I need the spacer that ties the two side plates of a wheelchair's rear frame together. The plates are 8 mm thick and their inner faces must stand 124 mm apart and parallel. Each plate has a 9 mm hole on the spacer's axis. An M8 screw comes in from outside on each side and reaches 14 to 16 mm past the plate's inner face, depending on what else it clamps.

Allow for 12 kN of screw tension at each end. At two of the three places the screws also hold the front frame, which puts up to 2.7 kN across the joint in normal use and twice that on a door sill. Indoor use, wiped down now and then. Three go into each chair, in one row near the plates' lower edge, so 180 a year. The seat post's socket, higher up, and a scanner shelf are screwed between the same plates, and both are 124 mm wide.

The plates are only parallel if the three spacers match each other and the socket and shelf, so length and square ends matter most. I turn the rod from 20 mm 6061-T6 bar and face both ends, 124 mm apart.

Each end has an M8 thread 18 mm deep, drilled to 21.75 mm, so the longest screw, at 16 mm, can't bottom. The shortest still engages 14 mm, or 1.75 diameters, which suits a steel screw in aluminium.

With a 1 mm chamfer the end face is 18 mm across. Around the plate's 9 mm hole that leaves 191 mm², so 12 kN presses with 63 MPa, well below the alloy's yield. The side load is carried by the clamped faces and the screws, so the rod needs no shoulders.

The model, in CadQuery:

```python
"""Cross rod."""

import cadquery as cq

PITCH = 1.25  # ISO metric coarse
DRILL_POINT = 0.3  # of the diameter, at 118 degrees

PLATE_IN = 62
ROD_D = 20
TAP = 8
TAP_DEPTH = 18


def tapped(size, depth):
    """Tapped holes; blind ones are drilled three pitches deeper than their thread."""
    # a thread is plain, at its major diameter
    d = round(size - PITCH + 0.01, 1)
    drilled = depth + 3 * PITCH
    return (
        cq.Workplane("XZ", origin=(0, 0, PLATE_IN))
        .polyline([
            (0, 0.5),
            (size / 2, 0.5),
            (size / 2, -depth),
            (d / 2, -depth),
            (d / 2, -drilled),
            (0, -drilled - DRILL_POINT * d),
        ])
        .close()
        .revolve(360, (0, 0), (0, 1))
    )


def make_cross_rod():
    hole = tapped(TAP, TAP_DEPTH)
    return (
        cq.Workplane("XY")
        .circle(ROD_D / 2)
        .extrude(PLATE_IN, both=True)
        .faces("<Z or >Z")
        .edges()
        .chamfer(1)
        .cut(hole)
        .cut(hole.mirror("XY"))
    )


result = make_cross_rod()
```
